- Left hand of a reception robot. It greets and points but never grips; fingers and wrist do not move.
- It should look like a relaxed adult hand and have no sharp tips.
- Datum: centre of the wrist, where the forearm shell ends. The shell is about 49 × 50 mm outside, with a 3 mm wall, and open below. Toward the body its outside lies 24 mm from the wrist's axis at the datum, and 23.55 mm at 5 mm above it.
- Inside it a 3 mm steel plate comes down to 7 mm above the datum, its front face on the datum. Two 3.4 mm holes lie 13 mm up, and 29 mm up and 2 mm outward. Screws enter from behind.
- Nothing else is in the way up to 50 mm above the datum.
- The arm swings in a plane turned 18° outward, but the hand must face straight ahead.
- Visitors push it sideways with 50 N, 45 mm below the wrist, or hang on it with 150 N.
- 60 a year, painted.

Nothing moves, so palm, thumb and four fingers are one solid piece. Powder printing in PA12 gives the free form without a mould, and the solid section takes the hanging load. The fingers taper along slightly bent joints to tips 10 to 12 mm thick, rounded by 4 to 5 mm. The hand reaches about 150 mm below the wrist and is turned back 18° on the wrist's axis, so it faces ahead.

A 36 mm neck enters the forearm, and a 40 mm disc above it closes the opening to within about 2.5 mm, which hides the plate. Toward the body the shell's wall leans in: the upper edge of a 41 mm disc would clear it by only 23.55 − 3 − 20.5 = 0.05 mm, which print tolerance and paint use up. The 40 mm disc leaves 0.55 mm there. From the disc a tongue 18 mm wide and 11 mm thick rises along the plate's front face to 36 mm above the wrist. Two 4 mm holes, 8 mm deep, take heat-set M3 inserts.

The sideways push turns the hand about these screws with 50 N × 66 mm = 3.3 N m. At 16 mm apart, and with half the push on top, the lower one takes about 230 N.

The model, in CadQuery:

```python
"""Left hand. z points up, -y forward in the arm's plane, 18 degrees outward of straight ahead, and x outward, square to that plane; the origin lies on the shoulder's axis, and the centre of the wrist at (-27, -3, -395)."""

import math
import cadquery as cq

SPLAY = 18  # degrees by which the arm's plane is turned outward, and the hand back
WRIST_Z = -395
WRIST_X = -27
INSERT_L = {2.5: 5, 3: 6, 4: 8}  # heat-set inserts
PALM_ROWS = [(-478, -52, -34, -37, 31, 3), (-460, -51, -26, -39, 33, 2.8), (-440, -50, -21, -37, 30, 2.5), (-424, -49, -16, -31, 24, 2.3),
             (-412, -49, -7, -26, 20, 2), (-402, -48, -6, -24, 18, 2), (-396, -46, -8, -22, 16, 2)]
FINGERS = [[(-43, -28, -478, 7.6), (-52, -30, -500, 7.2), (-58, -31, -516, 6.4), (-63, -31, -529, 5.4)],
           [(-43, -11, -478, 7.8), (-50, -12, -504, 7.4), (-58, -12, -524, 6.6), (-65, -12, -540, 5.4)],
           [(-43, 6, -478, 7.6), (-51, 6, -502, 7.2), (-58, 7, -520, 6.4), (-64, 7, -534, 5.4)],
           [(-43, 22, -478, 7), (-51, 24, -496, 6.4), (-56, 25, -509, 5.8), (-60, 25, -520, 5)],
           [(-35, -20, -420, 12), (-45, -46, -457, 8.5), (-48, -53, -473, 7.5), (-51, -56, -485, 6)]]
FOREARM_SPLIT = -3
HAND_SCREWS = [(-25, -366), (-27, -382)]


def polar(radius, angle):
    return radius * math.cos(math.radians(angle)), radius * math.sin(math.radians(angle))


def ring(diameter, count, start=0):
    return [polar(diameter / 2, start + 360 * k / count) for k in range(count)]


def flowing(rows, count=10):
    """Fine rows on natural cubic splines through the given ones."""
    steps = [math.hypot(b[0] - a[0], max(abs(v - u) for u, v in zip(a[1:5], b[1:5]))) for a, b in zip(rows, rows[1:])]
    run, columns = [sum(steps[:k]) for k in range(len(rows))], []
    for values in zip(*rows):
        bend = [0] * len(rows)
        for _ in range(30):
            for k, (a, b) in enumerate(zip(steps, steps[1:]), 1):
                turn = (values[k + 1] - values[k]) / b - (values[k] - values[k - 1]) / a
                bend[k] = (6 * turn - a * bend[k - 1] - b * bend[k + 1]) / (2 * (a + b))
        column = []
        for s in (run[-1] * i / count for i in range(count + 1)):
            k = min(sum(r <= s for r in run), len(steps)) - 1
            t = (s - run[k]) / steps[k]
            sag = (((1 - t) ** 3 - (1 - t)) * bend[k] + (t ** 3 - t) * bend[k + 1]) * steps[k] ** 2 / 6
            column.append((1 - t) * values[k] + t * values[k + 1] + sag)
        columns.append(column)
    return list(zip(*columns))


def oval(z, x0, x1, y0, y1, fullness, count=20):
    """A closed section at z; fullness 2 is an ellipse."""
    points = []
    for c, s in ring(2, count, 90):
        r = (abs(c) ** fullness + abs(s) ** fullness) ** (-1 / fullness)
        points.append(cq.Vector((x0 + x1 + (x1 - x0) * r * c) / 2, (y0 + y1 + (y1 - y0) * r * s) / 2, z))
    return cq.Wire.assembleEdges([cq.Edge.makeSpline(points, periodic=True, parameters=list(range(count + 1)))])


def skin(rows):
    """A smooth body through rows."""
    return cq.Workplane(obj=cq.Solid.makeLoft([oval(*row) for row in flowing(rows)]))


def hand_skin():
    hand = skin(PALM_ROWS)
    for finger in FINGERS:
        for (*a, r0), (*b, r1) in zip(finger, finger[1:]):
            way = cq.Vector(*b) - cq.Vector(*a)
            along, tip = cq.Plane(cq.Vector(*a), normal=way), (*b, r1) == finger[-1]
            bone = (
                cq.Workplane(obj=cq.Solid.makeCone(r0, r1, way.Length - 1.2 + r1 * tip, cq.Vector(0, 0, 0.6)))
                .edges(">Z").fillet(r1 - 1 if tip else 1.5)
                .edges("<Z").fillet(1.5)
            )
            hand = hand.union(cq.Workplane(along).sphere(r0 - 2.2).add(bone.val().moved(cq.Location(along))))
    return hand.rotate((WRIST_X, FOREARM_SPLIT, 0), (WRIST_X, FOREARM_SPLIT, 1), -SPLAY)


def make_hand():
    wrist = (
        cq.Workplane("XY", origin=(WRIST_X, FOREARM_SPLIT, WRIST_Z - 2))
        .circle(36 / 2).extrude(3)
        .faces(">Z").workplane().circle(40 / 2).extrude(4)
    )
    tongue = (
        cq.Workplane("XY", origin=(WRIST_X, FOREARM_SPLIT, WRIST_Z + 5))
        .moveTo(1, -11 / 2).rect(18, 11).extrude(HAND_SCREWS[0][1] + 7 - (WRIST_Z + 5))
    )
    inserts = (
        cq.Workplane("XZ", origin=(0, FOREARM_SPLIT, 0))
        .pushPoints(HAND_SCREWS).circle(4 / 2).extrude(INSERT_L[3] + 2)
    )
    return hand_skin().union(wrist).union(tongue).cut(inserts)


result = make_hand()
```
